Twenty a year, one per machine: the line that brings purge argon from a shut-off valve to the block that doses water vapour.

Put the origin at the tube end of the valve's gland, with x to the right, y to the rear and z up. The line leaves there toward the front. It ends at x = -140, y = -58.6, z = -29.5 mm, on a gland that points straight up. Both glands have tube ends 6.35 mm outside and 4.55 inside, for orbital butt welds with a head 12.7 wide. Beyond them are metal-gasket face seals, which must meet squarely although valve and block are mounted separately.

A roof sheet lies 12.7 mm below the origin, with a 24 mm hole over the second gland. The water's riser, in a 20 mm jacket, comes up through the same roof at x = -140, y = -22.6.

The argon flows at up to 200 sccm, into a system under vacuum.

The order of the turns matters here. If the line went left straight after the valve, it would run into the water riser's jacket. So it first goes 58.6 mm forward, then 140 mm left, then down through the roof. On that path it passes the jacket with 23 mm to spare.

Two right-angle bends are enough, and I make them in one length of 316L tube, so the only welds are those at the glands. Tube of 6.35 by 4.55 mm matches the glands and leaves no step in the bore. A bend radius of 15 mm leaves 14.5 mm straight above the lower gland, enough for the weld head.

The long arm also lets the seals meet squarely. With both ends held square, it gives way up or down at no more than 12 × 193,000 × 58.8 / 140³ = 50 N per millimetre, so a small error in height between valve and block hardly loads the gaskets. The line is electropolished before welding.

CAD program (CadQuery, mm):

```python
"""Purge line."""

import cadquery as cq

ORIGIN = (0, 0, 0)


def grid(xs, ys, zs):
    return [(x, y, z) for x in xs for y in ys for z in zs]


DEPTH = 670
SKIN = 1.5
ROOF_Z = 880
AXIS_X, AXIS_Y, SEAL_Z = 485, 372, 1140
RIM_T = 20
TRANSFER_X = 195
WATER_SHIFT = (20, -36)
GAS_TUBE = 6.35
GAS_BORE = 4.55
GAS_BEND = 15
GASKET_T = 0.7
GLAND_L = 33
MALE_L = 43
MALE_HEAD = 21.7
FACE_JOINT = GASKET_T + GLAND_L
SOURCE_X = AXIS_X + TRANSFER_X
WATER_X, VAPOUR_Y = SOURCE_X + WATER_SHIFT[0], [AXIS_Y + WATER_SHIFT[1] + 66 * k for k in (-1, 0, 1)]
DOSE_STUB = 23
DOSE_TIP = 42
MANIFOLD_Z = 764
MANIFOLD_H = 24
PURGE_PORT = -36
MFC_X = (780, 840)
MFC_L = 124
MFC_AXIS = 12.7
MFC_Y = DEPTH + MALE_HEAD - MALE_L - FACE_JOINT - MFC_L / 2
MFC_Z, MFC_OUT_Y = ROOF_Z + SKIN + MFC_AXIS, MFC_Y - MFC_L / 2 - FACE_JOINT
PURGE_Y = VAPOUR_Y[1] + PURGE_PORT
RISER_FLANGE_T = 8
RISER_Z = (MANIFOLD_Z + MANIFOLD_H + MALE_L + FACE_JOINT, SEAL_Z - RIM_T - RISER_FLANGE_T)
HEADER_H = MFC_Z - RISER_Z[0]
PURGE_OUT_Y = MFC_OUT_Y - DOSE_STUB - DOSE_TIP - FACE_JOINT
PURGE_LINE = [ORIGIN, (0, PURGE_Y - PURGE_OUT_Y, 0), *grid([WATER_X - MFC_X[1]], [PURGE_Y - PURGE_OUT_Y], (0, -HEADER_H))]


def bent_tube(points):
    path = cq.Wire.makePolygon([cq.Vector(*p) for p in points]).fillet(GAS_BEND)
    start = cq.Plane(origin=points[0], normal=cq.Vector(*points[1]) - cq.Vector(*points[0]))
    return cq.Workplane(start).circle(GAS_TUBE / 2).circle(GAS_BORE / 2).sweep(path)


result = bent_tube(PURGE_LINE)
```
